- Fixed axle for the roller that takes up the slack in a conveyor belt. The roller turns on it; the axle stands still.
- Datum: the axle's middle.
- Roller: 296 mm long, 44 mm bore, with a sealed 6204 bearing (20 × 47 × 14 mm) flush in each end, so the bearings' inner faces are at ±134 mm.
- Side plates: inner faces at ±180 mm. Each has an upright slot 9 mm wide and 33 mm long, in which the axle is moved to tension the belt and then held. The plates' outsides can be reached with a hex key.
- Load: the belt pulls upward with up to 600 N, shared by the two bearings.
- Dry hall, some dust. 60 a year.

The axle must stay put in slots that are narrower than itself, so it sits between the plates and is clamped by its end faces. It is 360 mm long, with an M8 thread 16 mm deep in each end for a screw through the slot. Loosen both and it slides.

C45 bright bar of 24 mm stays as drawn between the bearings. Its shoulders at ±134 mm locate the inner rings and stay clear of the seals. The seats are ground to 20.01 mm for a light press. Outside them the bar drops to 19.9, so the bearings slide on freely until the last 14 mm. A groove 2 mm wide and 19.4 in diameter at each shoulder lets the grinding wheel run out.

Each bearing puts 300 N on a lever of 39 mm to its plate: 11.7 N m. In the groove, the weakest section, that is 16 MPa. The axle is blackened against rust.

CAD program (CadQuery, mm):

```python
"""Take up axle."""

import cadquery as cq

RUN_OUT = (0.6, 2)  # for the grinding wheel at a shoulder: off the diameter, and its width
BEARING_GRIP = 0.01
RAIL_W = 30
LANE = 300
RAIL_X = (LANE + RAIL_W) / 2
ROLLER_L = 296
JOURNAL = 20
BEARING_W = 14
AXLE_D = 24
JOURNAL_FIT = JOURNAL + BEARING_GRIP

# M8 tapped holes in the ends; threads are plain, at the major diameter
TAP_D = 8
TAP_DEPTH = 16
PITCH = 1.25
PILOT_D = 6.8
PILOT_DEPTH = TAP_DEPTH + 3 * PITCH

AXLE_HALF = RAIL_X + RAIL_W / 2
SHOULDER = ROLLER_L / 2 - BEARING_W
RUN_OUT_R = (JOURNAL - RUN_OUT[0]) / 2
AXLE_PROFILE = [
    (JOURNAL / 2 - 0.6, AXLE_HALF),
    (JOURNAL / 2 - 0.05, AXLE_HALF - 0.6),
    (JOURNAL / 2 - 0.05, ROLLER_L / 2 + 1),
    (JOURNAL_FIT / 2, ROLLER_L / 2),
    (JOURNAL_FIT / 2, SHOULDER + RUN_OUT[1]),
    (RUN_OUT_R, SHOULDER + RUN_OUT[1]),
    (RUN_OUT_R, SHOULDER),
    (AXLE_D / 2, SHOULDER),
]

axle = (
    cq.Workplane("XZ")
    .polyline([(0, AXLE_HALF), *AXLE_PROFILE, *[(r, -z) for r, z in AXLE_PROFILE[::-1]], (0, -AXLE_HALF)])
    .close()
    .revolve(360, (0, 0), (0, 1))
)

# a blind hole ends in the drill's point
hole = (
    cq.Workplane("XZ")
    .polyline([
        (0, AXLE_HALF),
        (TAP_D / 2, AXLE_HALF),
        (TAP_D / 2, AXLE_HALF - TAP_DEPTH),
        (PILOT_D / 2, AXLE_HALF - TAP_DEPTH),
        (PILOT_D / 2, AXLE_HALF - PILOT_DEPTH),
        (0, AXLE_HALF - PILOT_DEPTH - 0.3 * PILOT_D),
    ])
    .close()
    .revolve(360, (0, 0), (0, 1))
)

result = axle.cut(hole).cut(hole.mirror("XY"))
```
